- Carries a washable foam pad, 110 × 52 × 10 mm, cut 0.8 mm over in length and height to grip its pocket, in the cooling intake of an outdoor robot. A guard pulls it out downward, without tools.
- Datum: the shell's flat underside, at the centre of the sleeve.
- Sleeve above it: 12.8 × 116.8 mm inside, corners R3.4, 62.5 mm deep. Both long walls have an air opening of 106 × 48 mm, centred 33 mm up.
- Air passes from the tyre side to the robot's middle, and must not get round the pad.
- Two M4 inserts in the shell's duct, 68 mm either side of the centre, take thumb screws with 16 mm heads.
- A rubber gasket, 1.5 mm thick, seals against the underside and should be squeezed to 1.2 mm.
- Room under the shell: 13 mm toward the tyre, 21 mm toward the tub.
- Splash, dust, 0 to 40 °C. 300 a year.

A thin frame with a pocket, ribs and a flange in one piece suits powder-printed nylon, which needs no mould and stands washing.

The body is 12 × 116 mm and leaves 0.4 mm all round in the sleeve. The 4.5 mm screw holes let the cassette sit 0.25 mm nearer the tub; the gap is then 0.65 mm, and air would slip past a pad that stood only 0.6 mm proud. So the pocket is 9 mm deep: the pad stands 1 mm proud, and touches the sleeve's wall even across the full play of 0.8 mm. The pocket opens toward the tyre, and the air presses the foam against three ribs, each 2 mm wide.

The flange is 24 × 154 × 3 mm. Round each screw hole a stop 1.2 mm high meets the shell and sets the gasket's squeeze, however hard the thumb screws are turned. This needs a gasket of closed-cell sponge rubber, which takes under 200 N. Solid rubber would take at least 1400 N on the gasket's 2040 mm²; two M4 thumb screws give about 1000 N by hand, and the stops would not reach the shell. A fin underneath, 55 mm long and 10 mm deep, gives the fingers a hold. The top edge is chamfered 1 mm to find the sleeve.

The model, in CadQuery:

```python
"""Filter cassette. The shell's underside is at z = 280, with the sleeve's centre at x = y = 0; +x points to the tyre side. Its pad lies against three ribs, open toward +x. Two stops set the gasket's squeeze, and a fin underneath pulls it out."""

import cadquery as cq

SIDES = (-1, 1)
CLEARANCE = {2: 2.4, 3: 3.4, 4: 4.5, 5: 5.5, 6: 6.6, 8: 9}
THIN_GASKET = (1.5, 1.2)
SHELL_FLOOR = 280
FILTER = (110, 52, 10)
FILTER_Z = 313
FILTER_LAND = 2
FILTER_SINK = 9  # the pad stands 1 proud, more than the sleeve's full play of 0.8
CASSETTE, CASSETTE_TOP, CASSETTE_FLANGE, CASSETTE_FLANGE_T, CASSETTE_SCREWS, CASSETTE_STOP = (12, 116, 3), 342, (24, 154, 6), 3, 136, 9


def slab(outline, low, high):
    """An upright block on a (width, length, corner radius) outline."""
    width, length, radius = outline
    return (
        cq.Workplane("XY", origin=(0, 0, low))
        .rect(width, length)
        .extrude(high - low)
        .edges("|Z")
        .fillet(radius)
    )


CASSETTE_SEAT, CASSETTE_SPOTS = SHELL_FLOOR - THIN_GASKET[1], [(0, side * CASSETTE_SCREWS / 2) for side in SIDES]

(length, height, _), low = FILTER, CASSETTE_SEAT - CASSETTE_FLANGE_T

stops = (
    cq.Workplane("XY", origin=(0, 0, CASSETTE_SEAT))
    .pushPoints(CASSETTE_SPOTS)
    .circle(CASSETTE_STOP / 2)
    .extrude(SHELL_FLOOR - CASSETTE_SEAT)
)
screw_holes = (
    cq.Workplane("XY", origin=(0, 0, low))
    .pushPoints(CASSETTE_SPOTS)
    .circle(CLEARANCE[4] / 2)
    .extrude(SHELL_FLOOR - low)
)
pocket = cq.Workplane("XY", origin=(CASSETTE[0] / 2 - FILTER_SINK / 2, 0, FILTER_Z)).box(FILTER_SINK, length, height)
windows = (
    cq.Workplane("XY", origin=(0, 0, FILTER_Z))
    .rarray(1, (length - FILTER_LAND) / 4, 1, 4)
    .box(CASSETTE[0], (length - 5 * FILTER_LAND) / 4, height - 2 * FILTER_LAND)
)

result = (
    slab(CASSETTE, CASSETTE_SEAT, CASSETTE_TOP)
    .faces(">Z")
    .edges()
    .chamfer(1)
    .union(slab(CASSETTE_FLANGE, low, CASSETTE_SEAT))
    .union(slab((4, length / 2, 1.5), low - 10, low))
    .union(stops)
    .cut(screw_holes)
    .cut(pocket)
    .cut(windows)
)
```
